A toy quadcopter holds its height by reading air pressure. The sensor sits on the circuit board inside a vented body, near a slot in the roof, so draughts and daylight reach it and upset the reading. Something has to shield it while still letting the pressure through.

- Sensor: 2.5 × 2 mm metal lid, 0.95 mm high, with its port in the top.
- Room above the lid: 6.8 mm to the roof.
- On one side a moving button skirt comes within about 2.1 mm of the sensor's centre when pressed.
- It must stay on in a 20 g landing and leave the port open.
- Fitted by hand to a tested board; 200,000 a year.

Open-cell foam passes slow pressure changes but breaks up gusts and shades the port, so a plain pad on the lid is enough. It is 4 mm square, which overhangs the 2.5 × 2 mm lid by 0.75 to 1 mm a side and, if well centred, stops about 0.1 mm short of the pressed skirt. Cutting and placing by hand vary by more than that, so the skirt may touch the pad. It then only dents the soft foam while the button is held; released, it stands about 0.6 mm off. At 3 mm thick it leaves 3.8 mm below the roof, so nothing squeezes it against the sensor.

A steel-rule die cuts it from strip, and the 0.5 mm corner radii suit a bent rule. The strip carries a stripe of adhesive rather than a full coat, 1.5 mm wide along one edge. Laid on the lid's short end farther from the port, it grips 0.75 mm of the lid and leaves the port clear. That is 1.5 mm² of grip, ample at 20 g for a pad of some 2 mg. The square pad goes on any way round, so the fitter must be shown which end takes the stripe: turned, it can glue the port shut. How steady the reading becomes has to be tested in flight.

CAD program (FreeCAD, mm):

```python
"""Barometer foam. Open-cell foam that keeps draught and light off the barometer"""

import FreeCAD as App
import Part
from FreeCAD import Vector

FOAM_SIZE, FOAM_T, FOAM_ROUND = 4, 3, 0.5

foam = Part.makeBox(FOAM_SIZE, FOAM_SIZE, FOAM_T, Vector(-FOAM_SIZE / 2, -FOAM_SIZE / 2, 0))
upright = [e for e in foam.Edges if abs(e.CenterOfMass.z - FOAM_T / 2) < 1e-6]
foam = foam.makeFillet(FOAM_ROUND, upright)

result = foam
Part.show(result)
```
